This gear sits on a servo motor's shaft and drives the roll axis of a robot's forearm. The motor must come off with the gear still on it, without disturbing the shaft seal.

Distances run from the shaft's shoulder:
- Shaft: 22 mm across, 46 mm long; key 6 mm wide, standing 2.5 mm proud; M6 thread in its end.
- Shoulder: 27 mm across, flush with the motor's fixed front face, which reaches outward from 28 mm across.
- Shaft seal: 2 to 10 mm, 72 mm outside, chosen to suit the gear.
- Mating wheel: module 1.5, 92 straight teeth, 20°, from 39 to 54 mm; axis 90 mm away.
- Retaining washer with an O-ring: 30.2 mm across, 4.5 mm thick, seated just beyond the shaft's end.
- Room: 56 mm bore up to 22 mm, then 48 mm; a wall at 58 mm.
- Up to 23.5 N m and 2,850 rpm, both ways, in grease.
- 200 a year.

Centres of 90 mm with a 92-tooth wheel give 28 teeth, 45 mm over their tips. The seal must pass over them, so its land is 50 mm across, with a cone at its front to open the lip. Gear and motor then slide out together.

The teeth are 18 mm wide and overlap the 15 mm wheel at both ends. At 23.5 N m they carry 1.1 kN, about 140 MPa at the root by Lewis. Between land and teeth a 35 mm neck, smaller than the 38 mm root circle, lets the hob run out. It still leaves 3.4 mm of steel over the keyway's corners.

The end is recessed to 30.4 mm for the sealed washer. The recess's floor is 0.5 mm beyond the shaft's end, so the screw clamps the gear and not the shaft.

A back that was flat out to the 50 mm land would rub on the motor's fixed face: the gap there would be nil. So the gear's back is turned 1 mm deep everywhere outside 27 mm across, and touches the shoulder alone. The seal still runs wholly on the land, which has its full size from 1.8 to 12 mm.

16MnCr5 is turned, broached, hobbed and case-hardened. Bore and seal land are ground afterwards, as both need a true, hard surface.

The model, in build123d:

```python
"""Roll pinion."""

import math
from typing import NamedTuple
from build123d import *

def up(z, x=0, y=0):
    return Plane((x, y, z), x_dir=(1, 0, 0), z_dir=(0, 0, 1))


def polar(r, angle):
    return r * math.cos(math.radians(angle)), r * math.sin(math.radians(angle))


class Motor(NamedTuple):
    bought: str
    flange: float
    corners: float
    flange_t: float
    pilot: float
    bolt_r: float
    screw: int
    body: float
    body_l: float
    brake_l: float
    cap: float
    length: float
    shaft: float
    shaft_l: float
    key: tuple  # width, height, length, depth in the shaft
    end_screw: int
    plugs: tuple  # diameter and length of the power plug
    kg: float


class Gears(NamedTuple):
    module: float
    pinion: int
    wheel: int
    pinion_w: float
    wheel_w: float
    land: tuple  # diameter and length; wider than the teeth, so that the pinion comes out through its seal with the motor
    neck: float
    length: float
    washer: tuple  # the bore that it seals, and its thickness
    pilot: float
    bolt_r: float
    screw: int
    web: float
    recess: float

    @property
    def centres(self):
        return self.module * (self.pinion + self.wheel) / 2


WRIST_MOTOR = Motor("AC servo motor 130 frame 400 V 2 kW 9.5 N m, 3000 rpm at most, with 24 V brake of 12 N m, thermistor and 17-bit absolute encoder",
                    130, 165, 12, 110, 72.5, 8, 118, 140, 38, 84, 220, 22, 50, (6, 6, 32, 3.5), 6, (24, 42), 8.5)
SHAFT_SHOULDER = 4
SHOULDER_D, BACK_RELIEF = 27, 1  # the pinion's back touches the shoulder alone; outside it, it stands so far off the motor's fixed face
BIG_SEAL = (50, 72, 8)
ROLL_GEARS = Gears(1.5, 28, 92, 18, 15, (BIG_SEAL[0], 17), 35, 56, (30.4, 4.5), 55, 33, 5, 8, 110)
BACKLASH = 0.06  # of the module, off each gear


def outline(corners):
    """A closed sketch through (u, v) corners; a third number rounds that corner."""
    if sum(a[0] * b[1] - a[1] * b[0] for a, b in zip(corners, [*corners[1:], corners[0]])) < 0:
        corners = corners[::-1]
    with BuildSketch() as sketch:
        Polygon(*[c[:2] for c in corners], align=None)
        for u, v, radius in (c for c in corners if len(c) > 2):
            fillet(sketch.vertices().sort_by_distance((u, v, 0))[0], radius)
    return sketch.sketch


def disc(d, bore=0, at=((0, 0),)):
    with BuildSketch() as sketch:
        with Locations(*at):
            Circle(d / 2)
            if bore:
                Circle(bore / 2, mode=Mode.SUBTRACT)
    return sketch.sketch


def oblong(w, h, radius=0, at=((0, 0),)):
    with BuildSketch() as sketch:
        with Locations(*at):
            RectangleRounded(w, h, radius) if radius else Rectangle(w, h)
    return sketch.sketch


def lathed(profile, plane=Plane.XY):
    """A half section of (radius, z) corners, revolved about the plane's axis."""
    with BuildPart() as part:
        revolve(Plane.XZ * outline(profile), axis=Axis.Z)
    return part.part.moved(plane.location)


def broken(profile, size, *corners):
    """The profile with a chamfer of that size at each of the numbered corners."""
    result = []
    for k, here in enumerate(profile):
        if k not in corners:
            result.append(here)
            continue
        for other in (profile[k - 1], profile[(k + 1) % len(profile)]):
            share = size / math.dist(here[:2], other[:2])
            result.append((here[0] + (other[0] - here[0]) * share, here[1] + (other[1] - here[1]) * share))
    return result


def gear_outline(module, teeth):
    """Involute teeth, 20 degrees; one tooth lies on +x."""
    pitch_r = module * teeth / 2
    base_r, root_r, tip_r = pitch_r * math.cos(math.radians(20)), pitch_r - 1.25 * module, pitch_r + module

    def half(r):
        involute = lambda a: math.tan(a) - a
        return math.degrees((math.pi / 2 - BACKLASH) * module / (2 * pitch_r) + involute(math.radians(20)) - involute(math.acos(min(1, base_r / r))))

    with BuildSketch() as sketch:
        with BuildLine():
            for k in range(teeth):
                a, radii = 360 * k / teeth, (root_r, pitch_r, tip_r)
                rising, falling = [polar(r, a - half(r)) for r in radii], [polar(r, a + half(r)) for r in radii[::-1]]
                ThreePointArc(*rising)
                Line(rising[-1], falling[0])
                ThreePointArc(*falling)
                Line(falling[-1], polar(root_r, a + 360 / teeth - half(root_r)))
        make_face()
    return sketch.sketch


def pinion_profile(g, motor):
    """The blank, from the motor shaft's shoulder outward: the relieved back, the seal's land with its lead-in, then the teeth's stock."""
    tip, floor, (land, land_l) = g.module * (g.pinion + 2) / 2, motor.shaft_l - SHAFT_SHOULDER + 0.5, g.land
    return broken([(motor.shaft / 2, 0), (SHOULDER_D / 2, 0), (SHOULDER_D / 2, BACK_RELIEF), (land / 2, BACK_RELIEF), (land / 2, land_l - 5), (land / 2 - 2, land_l), (tip, land_l), (tip, g.length), (g.washer[0] / 2, g.length),
                   (g.washer[0] / 2, floor), (motor.shaft / 2, floor)], 0.8, 0, 3, 8)


def keyway_top(motor):
    return motor.shaft / 2 + motor.key[1] - motor.key[3] + 0.3


g = ROLL_GEARS
motor = WRIST_MOTOR

with BuildPart() as pinion:
    add(lathed(pinion_profile(g, motor)))
    extrude(up(g.land[1]) * disc(g.land[0], g.neck), amount=g.length - g.pinion_w - g.land[1], mode=Mode.SUBTRACT)  # the hob runs out here
    extrude(up(g.length - g.pinion_w) * (disc(g.module * (g.pinion + 4)) - gear_outline(g.module, g.pinion)), amount=g.pinion_w, mode=Mode.SUBTRACT)
    extrude(up(0, keyway_top(motor) / 2) * oblong(keyway_top(motor), motor.key[0]), amount=g.length, mode=Mode.SUBTRACT)

result = pinion.part
```
